The washable cloth under a robot's tail wipes the floor as it drives. It hangs on a flat plate 3.6 mm above the floor, by strips of hook tape 0.6 mm thick, and the plate, measured from the robot's centre, reaches 124 mm to each side, from 50.5 mm behind the centre back to an arc of 155.5 mm radius. A brush guard that swings down for cleaning takes up the middle, 82.7 mm to each side and back to 64.4 mm, and the tyres end 36 mm behind the centre. Water drips onto the cloth through six holes in a row 92 mm behind the centre; the cloth is pressed down with 2.5 to 5 N, and owners peel it off and wash it often. 200,000 robots a year, one each.

The pad has to spread water, hold dirt and grip hook tape, and a looped microfibre cloth does all three without sewn-on fasteners. Plate and tape leave 3 mm to the floor, so the cloth is 3 mm thick.

Its outline follows the plate but stands 1 mm beyond it at the sides and 2 mm at the rear arc, where cloth and not the hard plate then meets a skirting board. That makes it 250 mm wide and 108 mm deep.

A notch in the front edge, 179 mm wide and 23.5 mm deep, leaves about 7 mm beside the brush guard and 9 mm behind it, so the guard opens with the pad in place. The two wings beside the notch make the wiped strip no wider, but they double the cloth's length at the strip's edges, from 23 to 46 mm, and still end 13 mm short of the tyres.

Everything is one flat shape with rounded front corners, so a steel-rule die cuts it from the roll in one stroke. The die is heated, so that it melts the microfibre's edge shut: cut cold, the edge would fray and shed loops in the wash. This takes a cloth of polyester or polyamide right through, backing included, since cotton would char and not melt. The melted line is only a fraction of a millimetre wide and leaves the outline as it is, so the model shows a plain edge and a comment in the program calls for the hot die.

The part in build123d (millimetres):

```python
"""Mop pad."""

import math
from build123d import *

MOP_R = 157.5
MOP_HALF = 125
MOP_T = 3
MOP_PLAN = [(-MOP_HALF, -175), (MOP_HALF, -175), (MOP_HALF, -49.5, 5), (89.5, -49.5, 5), (89.5, -73, 2), (-89.5, -73, 2), (-89.5, -49.5, 5), (-MOP_HALF, -49.5, 5)]


def closed(corners):
    """A wire through corners, each one point or the three points of an arc."""
    edges = []
    for here, onward in zip(corners, corners[1:] + corners[:1]):
        if len(here) == 3:
            edges.append(Edge.make_three_point_arc(*here))
        if (onward[0] - here[-1]).length > 1e-5:
            edges.append(Edge.make_line(here[-1], onward[0]))
    return Wire(edges)


def outline(points, grow=0, z=0):
    """A closed outline through (x, y) or (x, y, corner radius), moved outward by grow."""
    if sum(a[0] * b[1] - a[1] * b[0] for a, b in zip(points, points[1:] + points[:1])) < 0:
        points = points[::-1]
    spots, corners = [Vector(p[0], p[1], z) for p in points], []
    for k, spot in enumerate(spots):
        a, b = (spot - spots[k - 1]).normalized(), (spots[(k + 1) % len(spots)] - spot).normalized()
        turn = math.atan2(a.X * b.Y - a.Y * b.X, a.dot(b))
        out = Vector(a.Y + b.Y, -a.X - b.X).normalized()
        corner = spot + out * (grow / math.cos(turn / 2))
        if len(points[k]) > 2 and points[k][2]:
            r = max(points[k][2] + grow * math.copysign(1, turn), 0.2)
            leg, rise = r * math.tan(abs(turn) / 2), math.copysign(r / math.cos(turn / 2) - r, turn)
            corners.append((corner - a * leg, corner - out * rise, corner + b * leg))
        else:
            corners.append((corner,))
    return closed(corners)


def mop_face():
    return Face(outline(MOP_PLAN)) & Face(Wire.make_circle(MOP_R))


with BuildPart() as pad:
    with BuildSketch():
        add(mop_face())
    extrude(amount=MOP_T, dir=(0, 0, 1))  # cut with a heated die, which melts the edge shut

result = pad.part
```
